- Keeps rain and wet leaves off a stepper motor on a field robot. One motor stands upright; another hangs upside down.
- Motor body: 60 mm square and 82 mm long from its mounting face. All four corners are cut back by 10.5 mm, with an inside radius of 4.5 mm, behind a full square flange 7 mm thick.
- Flange screw heads stand 4 mm behind the flange, in the cut corners.
- A 20 mm round plug socket stands 6 mm out from one side, 22 mm from the motor's back end.
- The cap must go on and off from the back without touching the motor's own screws, and stay put on a shaking machine.
- Sun, rain, up to 45 °C outside.
- 40 a year, with no mould available.

At 40 a year without a mould, I print it in PA12 powder, which also allows the closed hollow shape. It is a 70 mm square cap, 70 mm long, with 2.5 mm walls. It ends 15.5 mm from the mounting face, clear of the flange and its screw heads.

A 10 mm collar at the mouth follows the motor's notched outline with 0.3 mm of play, so the cap can't twist. Two M4 set screws in heat-set inserts press into two of the corner notches and leave the motor's screws alone. The inserts' holes are 5.6 mm wide, as a common M4 insert needs: a 5 mm hole would be 0.6 mm too tight, and the insert could split the collar as it goes in. That leaves 2.2 mm of collar above and below. Above the collar there is a 2.5 mm air gap.

A 22 mm slot runs up from the mouth, so the cap slides past the socket. On the opposite side, near the closed end, a 4 mm hole drains the cap that hangs upside down. Its middle is 10.2 mm from the closed end, so its edge cuts 0.3 mm into the air gap's floor. At 12.5 mm it would sit too high: 2 mm of water, about 2 ml, would stay in the gap round the motor. Now only a film stays in the 0.3 mm of play below.

The outer top edge is rounded to 8 mm. With a plain thin wall that would leave under 1 mm of material there, so the inside is stepped in by a shoulder.

The model, in build123d:

```python
"""Slide cap. z = 0 is its mouth, 15.5 mm behind the motor's mounting face; z runs toward the motor's back end, and the plug socket is on +x."""

import math
from build123d import *

EAST = (1, 0, 0)
UNDER_TOP = (Align.CENTER, Align.CENTER, Align.MAX)
CLEAR = {3: 3.4, 4: 4.5, 5: 5.5, 6: 6.6, 8: 9, 10: 11}


def corners(a, b, z=0):
    return [(i * a, j * b, z) for i in (-1, 1) for j in (-1, 1)]


def polar(radius, degrees, about=(0, 0)):
    return about[0] + radius * math.cos(math.radians(degrees)), about[1] + radius * math.sin(math.radians(degrees))


SERVO = 60
SOCKET_BACK = 22
CAP = 70
CAP_WALL = 2.5
CAP_R = 14
CAP_COLLAR = 10
SLIDE_CAP_L = 70
CAP_CROWN = 3.5
CAP_SLOT = 22
CAP_SHOULDER = 8.5
CAP_BRIM = 102
CAP_BRIM_T = 3
CAP_PLAY = 0.3
CAP_DRAIN = 4
NOTCH = 21
NOTCH_R = 4.5
INSERT_D, INSERT_L, INSERT_SINK = 5.6, 8, 1.5  # heat-set, M4; the first is the hole's width


def entering(point, way):
    """The place of a hole or screw that enters at a point and runs that way."""
    return Plane(origin=point, z_dir=-Vector(way)).location


def holes(points, way, d, depth):
    with Locations(*[entering(p, way) for p in points]):
        Cylinder(d / 2, depth, align=UNDER_TOP, mode=Mode.SUBTRACT)


def rod(d, z0, z1, mode=Mode.ADD):
    with Locations((0, 0, (z0 + z1) / 2)):
        Cylinder(d / 2, abs(z1 - z0), mode=mode)


def rounded_square(side, radius):
    with BuildSketch() as square:
        RectangleRounded(side, side, radius)
    return square.sketch


def motor_section(play=0):
    """A 60 mm motor's body: the corners are cut away for the screws."""
    with BuildSketch() as body:
        Rectangle(SERVO + 2 * play, SERVO + 2 * play)
        with Locations(*[p[:2] for p in corners(SERVO / 2, SERVO / 2)]):
            RectangleRounded(NOTCH - 2 * play, NOTCH - 2 * play, NOTCH_R - play, mode=Mode.SUBTRACT)
    return body.sketch


CAP_CORNER = (CAP / 2 - CAP_R) * math.sqrt(2) + CAP_R  # along the diagonal
NOTCH_ROOT = ((SERVO - NOTCH) / 2 + NOTCH_R) * math.sqrt(2) - NOTCH_R
CAP_SCREWS = [((*polar(CAP_CORNER, degrees), CAP_COLLAR / 2), (*polar(-1, degrees), 0)) for degrees in (135, 225)]
length = SLIDE_CAP_L
brim = False

with BuildPart() as cap:
    extrude(rounded_square(CAP, CAP_R), length)
    fillet(cap.edges().group_by(Axis.Z)[-1], 8)
    extrude(Pos(0, 0, CAP_COLLAR) * rounded_square(CAP - 2 * CAP_WALL, CAP_R - CAP_WALL), length - CAP_COLLAR - CAP_SHOULDER, mode=Mode.SUBTRACT)
    if brim:
        rod(CAP_BRIM, -CAP_BRIM_T, 0)
    else:
        with BuildSketch(Plane.YZ):
            SlotCenterToCenter(2 * (length - CAP_CROWN - SOCKET_BACK), CAP_SLOT, rotation=90)
        extrude(amount=CAP, mode=Mode.SUBTRACT)
        holes([(-CAP / 2, 0, length - CAP_SHOULDER + 0.3 - CAP_DRAIN / 2)], EAST, CAP_DRAIN, CAP_WALL + 1)  # cuts 0.3 into the air gap's floor
    extrude(motor_section(CAP_PLAY), length - CAP_CROWN, both=True, mode=Mode.SUBTRACT)
    for point, way in CAP_SCREWS:
        holes([point], way, CLEAR[4], CAP_CORNER - NOTCH_ROOT + 1)
        holes([point], way, INSERT_D, INSERT_SINK + INSERT_L)

result = cap.part
```
